A cable conduit comes down onto a robot arm and has to turn freely there, up to 150° either way at 600°/s. Your part is the hollow piece that turns with the conduit.

Datum: the top of the arm, z = 0. The part runs in a 35 x 47 x 7 mm ball bearing between z = 6 and 13, whose inner ring is 39 mm across its shoulder. A circlip above the bearing leaves 41.5 mm free. The fixed housing ends at z = 18.

The conduit fitting has an M50 x 1.5 female thread from z = 19 to 35. While it is tightened, a 3 mm pin, put in through a notch in the housing at z = 17, must hold your part still. A cable bundle 22 mm thick passes through. Loads are light. Indoors, 200 a year.

The loads are light and cables lie against the bore, so I turn it from acetal, which is smooth and needs no coating.

The 29 mm bore leaves 3.5 mm round the bundle. Outside, a 35 mm seat fits the bearing, with a groove beneath it for a circlip. The wall is 3 mm there and 2 mm at the groove, its thinnest place.

Above the bearing the diameter grows to 38.5 mm. That shoulder rests on the inner ring alone and clears the housing's circlip by 1.5 mm all round. From z = 21 to 35 the part is 50 mm for the fitting's thread, which gives 14 mm of engagement.

A 3 mm cross hole at z = 17 takes the locking pin. It goes through one wall, so the pin must not be pushed on into the cables.

The part in OpenSCAD (millimetres):

```openscad
// Swivel spindle.

$fn = 96;
eps = 0.01;

EDGE = 0.5;  // lead-in on turned and bored edges

SWIVEL_H = 18;
BEARING_BORE = 35;
BEARING_W = 7;
BEARING_Z = 6;
INNER_CLIP = [33, 1.6];
FITTING_THREAD = 50;
FITTING_GRIP = 16;
FITTING_Z = SWIVEL_H + 1;
SPINDLE_OUTSIDE = [
    [BEARING_BORE, 2, BEARING_Z + BEARING_W],
    [38.5, BEARING_Z + BEARING_W, FITTING_Z + 2],
    [FITTING_THREAD, FITTING_Z + 2, FITTING_Z + FITTING_GRIP]
];
SPINDLE_INSIDE = [[29, 2, FITTING_Z + FITTING_GRIP]];
// a pin through the housing's notch holds the spindle while the fitting is tightened
LOCK_PIN_D = 3;
LOCK_PIN_Z = SWIVEL_H - 1;
LOCK_PIN_DEPTH = 5;

function reversed(list) = [for (i = [len(list) - 1 : -1 : 0]) list[i]];

// Radii and heights along steps [d, from, to], with a lead-in on each edge that
// stands out. side is 1 outside, -1 in a bore.
function stepped(steps, side) = [
    for (k = [0 : len(steps) - 1])
        let (
            d = steps[k][0],
            z0 = steps[k][1],
            z1 = steps[k][2],
            proud0 = k == 0 || side * (d - steps[k - 1][0]) > 2 * EDGE,
            proud1 = k == len(steps) - 1 || side * (d - steps[k + 1][0]) > 2 * EDGE
        )
        each concat(
            proud0 ? [[d / 2 - side * EDGE, z0], [d / 2, z0 + EDGE]] : [[d / 2, z0]],
            proud1 ? [[d / 2, z1 - EDGE], [d / 2 - side * EDGE, z1]] : [[d / 2, z1]]
        )
];

module turned(outside, inside) {
    rotate_extrude()
        polygon(concat(stepped(outside, 1), reversed(stepped(inside, -1))));
}

// For a circlip on a shaft.
module groove(d, width, z) {
    rotate_extrude()
        translate([d / 2, z])
            square([d / 2, width]);
}

module spindle_lock_hole() {
    translate([-SPINDLE_OUTSIDE[1][0] / 2 - eps, 0, LOCK_PIN_Z])
        rotate([0, 90, 0])
            cylinder(d = LOCK_PIN_D, h = LOCK_PIN_DEPTH + eps);
}

difference() {
    turned(SPINDLE_OUTSIDE, SPINDLE_INSIDE);
    groove(INNER_CLIP[0], INNER_CLIP[1], BEARING_Z - INNER_CLIP[1]);
    spindle_lock_hole();
}
```
